All supplies of a robot arm enter through the rear of its base. This piece closes the opening and holds the connectors. It is also the arm's earthing point, so it must conduct to whatever is screwed to it.

- Base: flat rear face, at least 150 high and 125 wide; opening 122 x 96. From its centre, M4 threads lie at 62 up and down, 52 to each side, and at mid-height, 55 to each side.
- Motor connector: cut-out 35 x 62, four M4 on 32 x 83.
- Data connector: 20 mm hole, four M3 on 21 x 21.
- Network connector: 12 mm hole, four M2.5 on 14 x 14.
- Air union: M8 thread.
- Inside: an earth bar 88 mm long, two M3, 80 apart. Through the plate: an M4 earth stud.
- Connectors are changed from outside.
- Coolant mist, with a gasket behind; 2,000 a year.

Conducting to earth rules out plastic and paint. I take S235 steel sheet, hot rolled and pickled, then laser cut, tapped, tumbled and zinc plated. Cold-rolled DC01 ends at 3 mm, and this plate needs 4.

Connectors must come off from outside, so their screws go into threads in the plate and need no nuts behind it. That sets the thickness. 4 mm gives an M4 screw more than five turns and the M8 air union three.

The outline is 148 x 122 mm with 16 mm corners, which leaves a 13 mm rim round the opening for gasket and screws. The motor connector is the largest and lies across the upper half. Data, network and air sit in a row below it. The earth bar fits behind the strip between them, where its 88 mm length clears the 96 mm opening. The earth stud's thread is in a lower corner, away from the plugs.

The part in CadQuery (millimetres):

```python
"""Connector plate, lying on its inner face. The origin is at the opening's centre; x points up the base, z outward."""

import cadquery as cq

RIGHT, LEFT = -1, 1
SIDES = (RIGHT, LEFT)


def paired(*points):
    return tuple((x, way * y) for x, y in points for way in ((1, -1) if y else (1,)))


CLEAR = {4: 4.5}
CONNECTOR_SHEET = 4
PANEL_SCREWS = paired((-62, 52), (0, 55), (62, 52))


def square(x, y, across_x, across_y):
    return tuple((x + i * across_x / 2, y + k * across_y / 2) for i in SIDES for k in SIDES)


MOTOR_SOCKET, DATA_SOCKET, NET_SOCKET, AIR_INLET, EARTH = (36, 0), (-12, -28), (-12, 4), (-12, 32), (-42, 32)
BAR_AT = 9
BAR_SCREWS = paired((BAR_AT, 40))
MOTOR_SOCKET_SCREWS, M23_SCREWS, M12_SCREWS = (32, 83), (21, 21), (14, 14)  # Han 10 B, M23 and M12 panel flanges

# holes: (d, points)
HOLES = (
    (CLEAR[4], PANEL_SCREWS),
    (20.2, (DATA_SOCKET,)),
    (12.2, (NET_SOCKET,)),
)
TAPPED = (
    (4, (*square(*MOTOR_SOCKET, *MOTOR_SOCKET_SCREWS), EARTH)),
    (3, square(*DATA_SOCKET, *M23_SCREWS) + BAR_SCREWS),
    (2.5, square(*NET_SOCKET, *M12_SCREWS)),
    (8, (AIR_INLET,)),
)

sheet = cq.Workplane("XY").rect(148, 122).extrude(CONNECTOR_SHEET).edges("|Z").fillet(16)

slot = (
    cq.Workplane("XY")
    .center(*MOTOR_SOCKET)
    .rect(35, 62)
    .extrude(CONNECTOR_SHEET)
    .edges("|Z")
    .fillet(3)
)
sheet = sheet.cut(slot)

for d, points in HOLES + TAPPED:
    sheet = sheet.faces(">Z").workplane(origin=(0, 0, 0)).pushPoints(points).hole(d)

result = sheet
```
